- Holds a small red pointer beside a laser cutter's lens and aims it at the spot being cut.
- Datum: the lens axis, and the joint where the bracket is clamped between the barrel above and the lens cell below.
- An M22 spigot passes through the joint. The lens cell is 30 mm in diameter and reaches 46.5 mm down. Below it the nozzle is 24 mm wide for 6 mm, then tapers to 4.5 mm at 76.5 mm.
- The spot lies on the axis, 82.5 mm below the joint.
- The pointer has an M12 x 1 body. Its nut is 18 mm across flats and sits on the lower side.
- The pointer weighs 20 g; the head jerks and gets knocked.
- 150 a year.

The pointer's line must miss the cell's lower edge, 15 mm out and 36 mm above the spot. That takes more than atan(15/36) = 22.6 degrees from vertical, so the tab is bent down by 25 degrees.

The bracket is 1.5 mm DC01, laser cut, bent once and zinc plated. Its flat end is 28 mm wide, with a 22.2 mm hole for the spigot, so barrel and cell clamp it without screws of its own. The bend lies 20 mm from the axis, outside the 15 mm radius of the clamped face.

The pointer's 12.3 mm hole is 17 mm along the tab, which puts it 35.4 mm out and 7.2 mm below the joint. From there a line at 25 degrees meets the axis 83.1 mm down, within 1 mm of the spot. The nut's corner stays about 8 mm from the cell.

Turning the bracket round the spigot before clamping brings the pointer clear of other fittings on the head.

The model, in FreeCAD:

```python
"""Pointer bracket."""

import math
import FreeCAD as App
import Part
from FreeCAD import Vector

X, Y, Z = Vector(1, 0, 0), Vector(0, 1, 0), Vector(0, 0, 1)
SHEET = 1.5
CELL_D = 30
CELL_THREAD = 22
POINTER_KNEE = 20
POINTER_OUT = 17
POINTER_TILT = 25
WIDTH = 28


def bend(centre, radius):
    """An arc about the knee, from the flat to the tilted tab."""
    half = math.radians(POINTER_TILT) / 2
    middle = Vector(math.sin(half), 0, math.cos(half))
    return Part.Arc(centre + Z * radius, centre + middle * radius, centre + POINTER_NORMAL * radius)


def hole(point, along, d):
    """A cutter through the sheet, standing out on both sides."""
    return Part.makeCylinder(d / 2, 3 * SHEET, point - along * SHEET, along)


POINTER_WAY = Vector(math.cos(math.radians(POINTER_TILT)), 0, -math.sin(math.radians(POINTER_TILT)))
POINTER_NORMAL = POINTER_WAY.cross(Y)
POINTER_SEAT = X * POINTER_KNEE + POINTER_WAY * POINTER_OUT

tip = X * POINTER_KNEE + POINTER_WAY * (POINTER_OUT + 10)

# section of the folded sheet in the XZ plane, inside bend radius = SHEET
run = SHEET * math.tan(math.radians(POINTER_TILT) / 2)
centre = Vector(POINTER_KNEE - run, 0, -SHEET)
inner = bend(centre, SHEET)
outer = bend(centre, 2 * SHEET)
end = Vector(-CELL_D / 2, 0, 0)
section = Part.Wire([
    Part.LineSegment(end, inner.StartPoint).toShape() if hasattr(inner, "StartPoint")
    else Part.LineSegment(end, centre + Z * SHEET).toShape(),
    inner.toShape(),
    Part.LineSegment(centre + POINTER_NORMAL * SHEET, tip).toShape(),
    Part.LineSegment(tip, tip + POINTER_NORMAL * SHEET).toShape(),
    Part.LineSegment(tip + POINTER_NORMAL * SHEET, centre + POINTER_NORMAL * 2 * SHEET).toShape(),
    outer.toShape(),
    Part.LineSegment(centre + Z * 2 * SHEET, end + Z * SHEET).toShape(),
    Part.LineSegment(end + Z * SHEET, end).toShape(),
])
section.translate(Y * (-WIDTH / 2))

# clamped between barrel and lens cell; the tab aims the pointer at the focus
bracket = Part.Face(section).extrude(Y * WIDTH)
bracket = bracket.cut(hole(Vector(0, 0, 0), Z, CELL_THREAD + 0.2))
bracket = bracket.cut(hole(POINTER_SEAT, POINTER_NORMAL, 12.3))

result = bracket
Part.show(result)
```
